The AGV's motor drivers and 48 V switchgear need a tray above the battery. All units screw down from above; the underside is out of reach.

Datum: the row of two M5 threads in the lift base, at y ±104; x runs rearward. The base's rear edge is at x 10. Two walls offer M4 threads at x 36.5 and 130.5, y ±162, but welding may shift them slightly. All supports are level, and the battery is 10 mm below them. Its leads rise at x 163.

M4 fixing points (x; y):
- four drivers: 20 and 144; ±132, ±192
- three contactors: 15 and 73; 0, ±68
- main fuse: 125; 23, 87
- small fuses: 91; 50, 94 and −14, 30
- diode: 91; −95, −33
- distribution block: 125; −91, −13

The units weigh 2.2 kg and give off some heat. 300 a year.

Nuts can't be reached under the tray, so the sheet itself must hold 24 M4 threads. That settles the thickness: 4 mm gives more than five turns each. In 5052 aluminium the tray weighs about 0.8 kg, a third of the same tray in steel, and it spreads the drivers' heat.

It stays flat. Supports at the front and along both sides carry 2.2 kg without a folded rim, and a flat tray keeps the full 10 mm over the battery. One laser program cuts the outline and holes, and a jig guides the tapping.

The outline is 162 × 440 mm with R12 corners. It starts 8 mm ahead of the front screws, resting on the lift base, and ends at x 154, clear of the battery leads. The front holes are 5.5 mm for M5. Those over the walls are 5 mm for M4, which gives play for the welding. The sheet is left uncoated.

The part in CadQuery (millimetres):

```python
"""Power tray.

The brief's datum, the row of front screws, is at x 208 here; the underside is at z 0.
"""

from math import cos, radians, sin
import cadquery as cq

PLATE_T = 6
BULKHEAD_X = 212
WEB_HALF = BULKHEAD_X + PLATE_T
BAY_L = 147
BAY_SCREW_Y = 162
BAY_SCREW_PITCH = 94
BAY_X = WEB_HALF + BAY_L / 2
TRAY_T, TRAY_X, TRAY_SCREW = 4, 200, (208, 104)
POWER_TRAY_L = 162
POWER_TRAY_W = 440
EAR_L = 14
DRIVER, DRIVERS_AT = (110, 34, 62), [(290, y, 0) for y in (-192, -132, 132, 192)]
CONTACTOR, CONTACTORS_AT = (44, 44, 54), [(252, y, 0) for y in (-68, 0, 68)]
FUSE, FUSE_AT = (50, 26, 24), [(333, 55, 90)]
SMALL_FUSE, CONTROL_FUSE_AT, CHARGE_FUSE_AT = (30, 14, 20), [(299, 72, 90)], [(299, 8, 90)]
DIODE, DIODE_AT = (48, 20, 26), [(299, -64, 90)]
BUS_BLOCK, BUS_BLOCK_AT = (64, 44, 26), [(333, -52, 90)]
CLEAR = {3: 3.4, 4: 4.5, 5: 5.5, 6: 6.6, 8: 9, 10: 11}


def polar(r, angle):
    return (r * cos(radians(angle)), r * sin(radians(angle)))


def bolt_circle(d, count, start=0, centre=(0, 0)):
    return [(centre[0] + x, centre[1] + y) for x, y in (polar(d / 2, start + 360 * k / count) for k in range(count))]


def corners(dx, dy, centre=(0, 0)):
    return [(centre[0] + i * dx, centre[1] + j * dy) for i in (-1, 1) for j in (-1, 1)]


def ear_holes(box, places):
    return [p for x, y, turn in places for p in bolt_circle(box[0] + EAR_L, 2, turn, (x, y))]


TRAY_HOLES, BAY_HOLES = corners(*TRAY_SCREW), corners(BAY_SCREW_PITCH / 2, BAY_SCREW_Y, (BAY_X, 0))
POWER_EARS = (ear_holes(DRIVER, DRIVERS_AT) + ear_holes(CONTACTOR, CONTACTORS_AT) + ear_holes(FUSE, FUSE_AT) + ear_holes(SMALL_FUSE, CONTROL_FUSE_AT + CHARGE_FUSE_AT)
              + ear_holes(DIODE, DIODE_AT) + ear_holes(BUS_BLOCK, BUS_BLOCK_AT))


tray = (
    cq.Workplane("XY")
    .box(POWER_TRAY_L, POWER_TRAY_W, TRAY_T, centered=(False, True, False))
    .translate((TRAY_X, 0, 0))
    .edges("|Z").fillet(12)
    .faces(">Z").workplane(origin=(0, 0, 0))
    .pushPoints(TRAY_HOLES[2:]).hole(CLEAR[5])
    .pushPoints(BAY_HOLES).hole(CLEAR[4] + 0.5)  # play for the welded walls
    .pushPoints(POWER_EARS).hole(4)
)

result = tray
```
